Low in the side of a lit sheet-metal tower on a bar counter is a window 90 mm high and 80 wide, with corners of 4 mm. This part closes it and lets the light through. The tower's wall is 1.5 mm steel. Inside, it is flat for 55 mm to each side of the window's middle, and the tower's floor lies 66 mm below that middle. Guests can touch the window, and it is wiped with a wet cloth. There is no load beyond a push of the hand. One goes into each kiosk, 100 a year.

A pane set into the opening would need a frame, so I lay it against the inside of the wall and bed it in silicone, which also keeps the wet cloth's water out. A hand then pushes it against its glue joint, which therefore needs width: 8 mm of overlap all round makes the pane 106 x 96 mm. That stays 7 mm inside the flat part of the wall on each side, and 13 mm above the tower's floor.

Acrylic passes the light and doesn't splinter like glass. At 3 mm it is stiff enough over a window of this size. The laser cuts the outline in one pass with 4 mm corners, and there are no holes from which a crack could start.

CAD program (CadQuery, mm):

```python
"""Cup pane, drawn lying flat: x points up the tower, y across the window, and z = 0 lies against the wall."""

import cadquery as cq

MIRROR_T = 3
TOWER_PANES = [(470, 50, 50), (890, 50, 50), (70, 90, 80)]  # height of the middle above the counter (the tower's floor is 4 thick), height, width


def make_tower_pane(high, wide):
    return (
        cq.Workplane("XY")
        .box(high + 16, wide + 16, MIRROR_T, centered=(True, True, False))
        .edges("|Z")
        .fillet(4)
    )


result = make_tower_pane(*TOWER_PANES[2][1:])
```
